A drone's video board gives off 2.5 W and needs something to spread that heat into the air under the vented roof. Datum: board centre, top face.

- The encoder is 11 mm square and 1.25 high at (-6, 0), with a soft pad 1.0 thick.
- Memory and radio are 1.0 high round (9.3, -1), under a soft pad 15 x 8 x 1.25.
- Pads should be squeezed by about a fifth to a quarter.
- The board's own 1.4 mm screws, at (±21.5, ±8.8), can hold the part too.
- A camera connector at (-22.6, 0) and aerial sockets at (23.1, ±2.7) are plugged in from above afterwards.
- A harness connector at (0.5, -9.35) is 1.55 high.
- Roof bars hang to 2.6 above the board along y ±11.

Every gram costs flight time. 30,000 a year.

Both pads suit one height. With the underside at 2.0 mm, the encoder's pad goes from 1.0 to 0.75 and the other from 1.25 to 1.0. The same height clears the harness connector by 0.45 mm.

I stamp the part from 0.4 mm aluminium 5052-H32, which conducts well and takes the 0.4 mm inner bends. It weighs about 1 g. The top is at 2.4 mm, just under the roof bars.

The plate is 34 x 22 mm and covers the encoder, memory and radio. Four joggled legs, 4.4 mm wide, step down to the board, where 1.6 mm holes let the board's screws clamp them. No extra fasteners are needed. Between the legs each end is open over 13.2 mm, so the camera and aerial plugs can be pressed on from above. A 2.5 mm hole sits at (9, 0).

CAD program (OpenSCAD, mm):

```openscad
// Heat spreader. A plate over the chips, on four joggled legs that the video board's screws clamp.

$fn = 96;
eps = 0.01;

CLEAR_D = 1.6;
VIDEO_SCREW_X = 21.5;
VIDEO_SCREW_Y = 8.8;
VIDEO_SCREWS = [for (x = [-VIDEO_SCREW_X, VIDEO_SCREW_X], y = [-VIDEO_SCREW_Y, VIDEO_SCREW_Y]) [x, y]];
SPREADER_T = 0.4;
SPREADER_R = 0.4;
SPREADER_RISE = 2;
SPREADER_L = 34;
SPREADER_LEG = 4.4;
SPREADER_BEND_X = 18;
SPREADER_W = 2 * VIDEO_SCREW_Y + SPREADER_LEG;
SPREADER_END = VIDEO_SCREW_X + 2.2;
SPREADER_VENT = [9, 0];
SPREADER_VENT_D = 2.5;
PAD_R = 0.6;

function arc(c, r, from, to, n = $fn / 4) =
    [for (i = [0:n]) let (a = from + (to - from) * i / n) c + r * [cos(a), sin(a)]];

module rounded_rectangle(w, h, r) {
    offset(r = r) square([w - 2 * r, h - 2 * r], center = true);
}

module side() {
    t = SPREADER_T;
    r = SPREADER_R;
    wall_x = SPREADER_BEND_X + r;
    upper_bend = [wall_x - r, SPREADER_RISE - r];
    lower_bend = [wall_x + t + r, t + r];
    half = concat(
        arc(upper_bend, r, 90, 0),
        arc(lower_bend, r + t, 180, 270),
        [[SPREADER_END + eps, 0], [SPREADER_END + eps, t]],
        arc(lower_bend, r, 270, 180),
        arc(upper_bend, r + t, 0, 90)
    );
    polygon(concat(half, [for (i = [len(half) - 1:-1:0]) [-half[i][0], half[i][1]]]));
}

module outline() {
    difference() {
        rounded_rectangle(2 * SPREADER_END, SPREADER_W, 1);
        for (s = [-1, 1])
            translate([s * (SPREADER_L / 2 + 10), 0])
                rounded_rectangle(20, SPREADER_W - 2 * SPREADER_LEG, PAD_R);
        for (p = VIDEO_SCREWS)
            translate(p) circle(d = CLEAR_D);
        translate(SPREADER_VENT) circle(d = SPREADER_VENT_D);
    }
}

intersection() {
    rotate([90, 0, 0])
        linear_extrude(SPREADER_W + 2 * eps, center = true) side();
    translate([0, 0, -eps])
        linear_extrude(SPREADER_RISE + SPREADER_T + 2 * eps) outline();
}
```
